- Holds the upper pivot of an upright service door in a welded, painted steel cabinet.
- Datum: the pivot axis, at the level of the door's top edge.
- The pivot is a shoulder screw, entered from below, with an M5 thread 6 mm long. A 1.6 mm washer lies between door and bracket.
- The cabinet's front wall, 2 mm steel, has its inner face 6 mm in front of the axis. It leans forward by 1 in 9 as it rises. The door opening's upper edge is 2 mm above the datum.
- A cross brace limits the height to 14 mm above the datum.
- Load: 60 N sideways in any direction, from the door's weight and a push on its free edge. The lower pivot carries the weight.
- Indoor use; 60 a year.

The load is small, so the thread and the joint to the wall decide the shape. I cut a plain plate, 40 x 25 x 6, by laser from S235, which welds to the cabinet and is coated with it. At 60 a year that needs no tool.

The 6 mm thickness takes the whole thread of the pivot screw, and ends 6.4 mm below the brace. The M5 hole lies 6 mm from the front edge, so that this edge meets the wall's inner face. It is centred in the 40 mm width, which leaves 18 mm of straight edge to weld on each side of the pivot.

The four corners have a radius of 2. The plate is small enough to be tumbled, which breaks the laser's sharp edges before welding. No fold or rib is needed for 60 N.

The part in FreeCAD (millimetres):

```python
"""Top door bracket.

x runs from the cabinet's back to its front, y across from its middle, z up from the floor. The brief's datum lies at (941, 154, 780).
"""

import FreeCAD as App
import Part
from FreeCAD import Vector

# The room that a piece takes: x0, x1, y0, y1, z0, z1
DOOR = (854, 952, -165, 165, 120, 780)
DOOR_WASHER = 1.6
DOOR_PIVOT = (941, 154)
TOP_BRACKET = (922, 947, 134, 174, DOOR[5] + DOOR_WASHER, DOOR[5] + DOOR_WASHER + 6)
PIVOT_THREAD = 5

x0, x1, y0, y1, z0, z1 = TOP_BRACKET

# A block, with its edges along z rounded
block = Part.makeBox(x1 - x0, y1 - y0, z1 - z0, Vector(x0, y0, z0))
upright = [e for e in block.Edges if abs(e.CenterOfMass.z - (z0 + z1) / 2) < 0.001]
block = block.makeFillet(2, upright)

bore = Part.makeCylinder(PIVOT_THREAD / 2, z1 - z0, Vector(*DOOR_PIVOT, z0))

result = block.cut(bore)
Part.show(result)
```
